Design the plate on which customers bolt their tool, at the front end of a slide's beam. Coordinates run from the beam's axis, x across and z up.

- Beam: M8 threads at (±31, ±32), 6 mm pins at (16, 33) and (−16, −33), 6 mm proud.
- Cleats on the beam's flanks: M6 threads at (±48, ±27).
- Tool: M6 screws at (±88, 47), (±88, 0), (±88, −47), (±42, −47), and 6 mm pins at (0, ±47).
- Two buffers on the beam's side at (73, −23) and (−73, 23), with M6 studs 8 mm long.

The tool face must be flat and free of screw heads. The tool pulls with 520 N along the beam or 400 N across it. The buffers push with up to 1.4 kN each. A mounting surface lies 68 mm below the axis. Yearly need: 300, for indoor use.

The tool's hole pattern sets the outline. 200 × 120 mm leaves 12 mm beyond the outer threads at the sides and 13 mm above and below, and it clears the mounting surface by 8 mm.

All fixing screws enter from the tool face, so their heads are sunk: 9 mm for M8 and 7 mm for M6. With 16 mm of 6061-T6, that leaves 7 and 9 mm under the heads.

A buffer pushes 25 mm outside the cleat screws. On the section through their counterbores this gives 1,400 × 25 / 4,180 = 8 MPa. The tool's pull gives less, even if it all comes on one edge.

The tool's threads and pin holes go right through. The buffer threads are blind, 10 mm deep, so the tool face stays closed there. The plate is milled in two set-ups and anodised.

The part in CadQuery (millimetres):

```python
"""Tool plate."""

import cadquery as cq

PITCH = {5: 0.8, 6: 1.0, 8: 1.25}
TAP_DRILL = {5: 4.2, 6: 5.0, 8: 6.8}
CLEARANCE = {5: 5.5, 6: 6.6, 8: 9.0}
COUNTERBORE = {5: 10.0, 6: 11.0, 8: 14.0}
EDGE = 0.5  # edge break and lead-in
MOUTH = 0.3  # chamfer at a hole's mouth
REAM_STOCK, REAM_RUNOUT = 0.2, 1.5
DOWEL_D, DOWEL_L, DOWEL_IN = 6, 16, 10  # the longer end is pressed in
DOWEL_HOLE = DOWEL_L - DOWEL_IN + 1
PIN_PLAY = 0.02  # where a pin slips in
DOWEL_SLIP = DOWEL_D + PIN_PLAY
PLATE_T = 16
M8_SINK = 9
BEAM = 80
PORT_X = 31
PORT_Z = 32
PORTS = [(i * PORT_X, k * PORT_Z) for i in (-1, 1) for k in (-1, 1)]
BEAM_DOWELS = [(16, 33), (-16, -33)]
TOOL_W, TOOL_H = 200, 120
END_CORNER = 2
BUFFER_THREAD = 10
TOOL_BUFFERS = [(side * 73, -side * 23) for side in (-1, 1)]
TOOL_X, TOOL_Z = 88, 47
TOOL_THREADS = [(side * x, z) for side in (-1, 1) for x, z in ((TOOL_X, TOOL_Z), (TOOL_X, 0), (TOOL_X, -TOOL_Z), (42, -TOOL_Z))]
TOOL_DOWELS = [(0, TOOL_Z), (0, -TOOL_Z)]
CLEAT_T = 16
CLEAT_HOLE_X, CLEAT_HOLE_ZS = (BEAM + CLEAT_T) / 2, (-27, 27)
CLEAT_SCREWS = [(side * CLEAT_HOLE_X, z) for side in (-1, 1) for z in CLEAT_HOLE_ZS]
M6_SINK = 7


def inner(part, places):
    """Places (x, z) on the plate's inner face, at y = 0."""
    return part.copyWorkplane(cq.Workplane("XZ")).pushPoints(places)


def outer(part, places):
    """Places (x, z) on the plate's outer face, at y = PLATE_T."""
    face = cq.Workplane("ZX", origin=(0, PLATE_T, 0))
    return part.copyWorkplane(face).pushPoints([(z, x) for x, z in places])


def chamfered_hole(part, face, places, d, depth):
    return face(part, places).cskHole(d, d + 2 * MOUTH, 90, depth)


def tapped_hole(part, face, places, d, depth):
    """A blind thread, drilled three pitches deeper."""
    part = chamfered_hole(part, face, places, d, depth)
    return face(part, places).hole(TAP_DRILL[d], depth + 3 * PITCH[d])


def reamed_hole(part, face, places, d, depth):
    part = chamfered_hole(part, face, places, d, depth)
    return face(part, places).hole(round(d - REAM_STOCK, 1), depth + REAM_RUNOUT)


def counterbored_hole(part, face, places, d, sink, depth):
    return face(part, places).cboreHole(CLEARANCE[d], COUNTERBORE[d], sink, depth)


plate = (
    cq.Workplane("XZ")
    .rect(TOOL_W, TOOL_H)
    .extrude(-PLATE_T)
    .edges("|Y")
    .chamfer(END_CORNER)
    .faces("<Y or >Y")
    .edges()
    .chamfer(EDGE)
)
plate = counterbored_hole(plate, outer, PORTS, 8, M8_SINK, PLATE_T)
plate = reamed_hole(plate, inner, BEAM_DOWELS, DOWEL_SLIP, DOWEL_HOLE)
plate = tapped_hole(plate, inner, TOOL_BUFFERS, 6, BUFFER_THREAD)
plate = counterbored_hole(plate, outer, CLEAT_SCREWS, 6, M6_SINK, PLATE_T)
plate = chamfered_hole(plate, outer, TOOL_THREADS, 6, PLATE_T)  # M6
plate = chamfered_hole(plate, outer, TOOL_DOWELS, DOWEL_D, PLATE_T)

result = plate
```
